We need a piece between the outlet face of a 40 mm fan and a thin sheet-steel screen, to keep the screen away from the blades; close up, they howl.

The blades end 3 mm inside the fan's face, in a duct of about 19 mm radius. The screen is 0.15 thick with a honeycomb 31.2 wide and 37 high. On its left and right a spring leaf, 14 tall, bends out of the sheet from a line 16.5 from the axis. The sheet must be held flat right up to that line. Three M3 screws and a 3 mm rod pass through on a 32 mm square, and the screws clamp the whole stack. It slides in guides 40.6 square; allow 8 mm of length at most. UL 94 V-0, 100,000 a year.

The length sets the noise and the side walls set the latch. At 6.5 mm the screen stands 9.5 from the blades.

The opening follows the duct at radius 18.85 but is cut off flat at 15.6 on the left and right, the width of the honeycomb. That leaves a band of about 0.8 mm of plastic behind the sheet, up to the line at 16.5 where each leaf starts to bend. Without it the leaf's root would lift off and the spring would go soft.

It only carries clamping load, so PC-ABS V0 does, injection moulded. The two flats would be thick lumps, so each has a slot 18 by 1.8 through it, and eight 2 mm holes core the corners. The parting runs round the middle and the walls lean 1° both ways from there, so the mould is two plain halves. The outside is 40 square with 3.5 holes.

The part in FreeCAD (millimetres):

```python
"""Spacer."""

import math

import FreeCAD as App
import Part
from FreeCAD import Vector

FAN, CORNER_R, HOLE_PITCH, HOLE_D = 40, 3.5, 32, 3.5
BORE_R = 18.85
CORE_D, CORE_AT = 2, (12.3, 17.7)
SPACER_L = 6.5
FLAT_CORE = (18, 1.8)
GRILLE = (31.2, 37)
CORES = [(i * x, j * y) for x, y in (CORE_AT, CORE_AT[::-1]) for i in (1, -1) for j in (1, -1)]
DRAFT = SPACER_L / 2 * math.tan(math.radians(1))  # wall lean from the middle to either end
Z = Vector(0, 0, 1)


def outline(d):
    side, c = FAN / 2 - d, FAN / 2 - CORNER_R
    line = Part.makeLine(Vector(side, -c, 0), Vector(side, c, 0))
    arc = Part.makeCircle(CORNER_R - d, Vector(c, c, 0), Z, 0, 90)
    return Part.Wire([e.rotated(Vector(), Z, a) for a in (0, 90, 180, 270) for e in (line, arc)])


def bore(d):
    r, x = BORE_R + d, GRILLE[0] / 2 + d
    y = math.sqrt(r**2 - x**2)
    a = math.degrees(math.atan2(y, x))
    return Part.Wire([
        Part.makeLine(Vector(x, -y, 0), Vector(x, y, 0)),
        Part.makeCircle(r, Vector(), Z, a, 180 - a),
        Part.makeLine(Vector(-x, y, 0), Vector(-x, -y, 0)),
        Part.makeCircle(r, Vector(), Z, 180 + a, 360 - a),
    ])


def flat_core(d):
    length, width = FLAT_CORE
    r, y = width / 2 + d, (length - width) / 2
    return Part.Wire([
        Part.makeLine(Vector(r, -y, 0), Vector(r, y, 0)),
        Part.makeCircle(r, Vector(0, y, 0), Z, 0, 180),
        Part.makeLine(Vector(-r, y, 0), Vector(-r, -y, 0)),
        Part.makeCircle(r, Vector(0, -y, 0), Z, 180, 360),
    ])


def drafted(section):
    """The upper half of a drafted section."""
    end = section(DRAFT).translated(Vector(0, 0, SPACER_L / 2))
    return Part.makeLoft([section(0), end], True, True)


def hole(x, y, d):
    return Part.makeCylinder(d / 2, SPACER_L + 2, Vector(x, y, -SPACER_L / 2 - 1))


# two cored flats, left and right, back the sheet at the roots of the spring leaves
flat = drafted(flat_core)
half = (
    drafted(outline)
    .cut(drafted(bore))
    .cut(flat.translated(Vector(CORE_AT[1], 0, 0)))
    .cut(flat.translated(Vector(-CORE_AT[1], 0, 0)))
)

holes = [hole(i * HOLE_PITCH / 2, j * HOLE_PITCH / 2, HOLE_D) for i in (1, -1) for j in (1, -1)]
holes += [hole(x, y, CORE_D) for x, y in CORES]  # the corners are cored out

result = half.fuse(half.mirror(Vector(), Z)).cut(holes)
Part.show(result)
```
